A recording camera rides on a sloping deck between the side walls of a racing quadcopter, and those walls rise only about 5 mm above the deck at mid-length. An outer shield on each side should give it more cover, 1,000 pieces a year. Measure from the front fixing, rearwards and up. M3 screws 8 mm long pass through shield and 1.5 mm wall into spacers at (0, 0) and (68.8, 26.4) mm. The deck rises rearwards at 21°; its 1.5 mm thick tabs, 5.5 mm long, come through the wall by another 1.5 mm at (10.3, 0.9), (32.2, 9.3) and (54.1, 17.7). Cable ties also pass through the wall, in two 13 × 2 mm slots that lie 3.7 mm below the deck's mid-plane, 4.5 mm ahead of the middle tab and 19 mm behind it.

The deck's tabs stand out 1.5 mm, so a 1.5 mm sheet finishes flush with them. Phenolic laminate is light and is routed to shape in one set-up.

The upper edge bows well above the wall. At mid-length it stands about 12 mm over the deck, against the wall's 5 mm. The lower edge climbs in steps below the tie slots, so no material is spent where the wall already covers.

Three tab slots and two tie slots repeat those in the wall, so ties pass through both sheets. The deck's tabs locate the shield between its two screws and share a knock from ahead with them. The tab slots have 0.15 mm of play and relieved corners for a 1.5 mm cutter. To replace the shield, cut the ties and undo two screws. It is flat, so one shape serves both sides.

The part in CadQuery (millimetres):

```python
"""Guard. X points rearwards and Y up; the front fixing is at (-82.5, 57)."""

import math
import cadquery as cq

SHEET_T = 1.5
SCREW_HOLE_D = 3.2
TAB_PLAY = 0.15  # slots are this much wider and longer than their tabs, for the sheet's thickness and the cut
RELIEF_R = 0.8  # corner relief of tabs and slots, for a 1.5 cutter
SLOT_END_W = 1.1  # the flat on which a tab's edge bears
DECK_AT, DECK_SLOPE, DECK_TABS, DECK_TAB_L = (-50.3, 66.3), 21, (-23.5, 0, 23.5), 5.5
TOP_AT = (1.5, 90)
TOP_SLOPE = 8


def along(at, slope, s, n=0):
    """The point s along a sloping plate and n above it."""
    c, k = math.cos(math.radians(slope)), math.sin(math.radians(slope))
    return at[0] + s * c - n * k, at[1] + s * k + n * c


CREST_POST_S = 16
CREST_POST_DROP = 4.4
CREST_POST = along(TOP_AT, TOP_SLOPE, -CREST_POST_S, -CREST_POST_DROP)
BROW_POST = (-82.5, 57)
TIE_SLOT_L, TIE_SLOT_W, TIE_SLOT_DROP, TIE_SLOTS = 13, 2, 3.7, (-4.5, 19)
GUARD_OUTLINE = [(-9.5, 89.8, 4), (-54, 82, 170), (-88.3, 60, 6), (-86, 50.5, 5.5), (-77, 50.5, 8), (-65, 56.3, 6), (-42, 56.3, 5), (-20, 67.5, 4), (-21, 79.6, 2), (-9.5, 79.6, 4)]


def plate(corners):
    """A sheet through corners (x, y, radius)."""
    body = cq.Workplane("XY").polyline([(x, y) for x, y, _ in corners]).close().extrude(SHEET_T)
    for x, y, radius in corners:
        if radius:
            body = body.edges(cq.selectors.NearestToPointSelector((x, y, SHEET_T / 2))).fillet(radius)
    return body


def tab_slot(length, play=TAB_PLAY):
    """A slot along X for a tab. Its corners are relieved into the long sides, so that its ends stay flat and bear."""
    between_reliefs = length + play - 2 * RELIEF_R
    reliefs = (
        cq.Workplane("XY")
        .pushPoints([(-between_reliefs / 2, 0), (between_reliefs / 2, 0)])
        .slot2D(SLOT_END_W + play + 2 * RELIEF_R, 2 * RELIEF_R, 90)
        .extrude(SHEET_T)
    )
    return cq.Workplane("XY").rect(between_reliefs, SHEET_T + play).extrude(SHEET_T).union(reliefs)


def cut_slots_for(body, at, slope, places, length):
    """Cut the slots for the tabs of a sloping plate, such as the deck."""
    slot = tab_slot(length).rotate((0, 0, 0), (0, 0, 1), slope)
    for s in places:
        x, y = along(at, slope, s)
        body = body.cut(slot.translate((x, y, 0)))
    return body


guard = plate(GUARD_OUTLINE)

# Slots for the deck's tabs, and under them for cable ties.
guard = cut_slots_for(guard, DECK_AT, DECK_SLOPE, DECK_TABS, DECK_TAB_L)
tie_slots = (
    cq.Workplane("XY")
    .pushPoints([along(DECK_AT, DECK_SLOPE, s, -TIE_SLOT_DROP) for s in TIE_SLOTS])
    .slot2D(TIE_SLOT_L, TIE_SLOT_W, DECK_SLOPE)
    .extrude(SHEET_T)
)
guard = guard.cut(tie_slots)

result = (
    guard.faces(">Z")
    .workplane(origin=(0, 0, 0))
    .pushPoints([CREST_POST, BROW_POST])
    .hole(SCREW_HOLE_D)
)
```
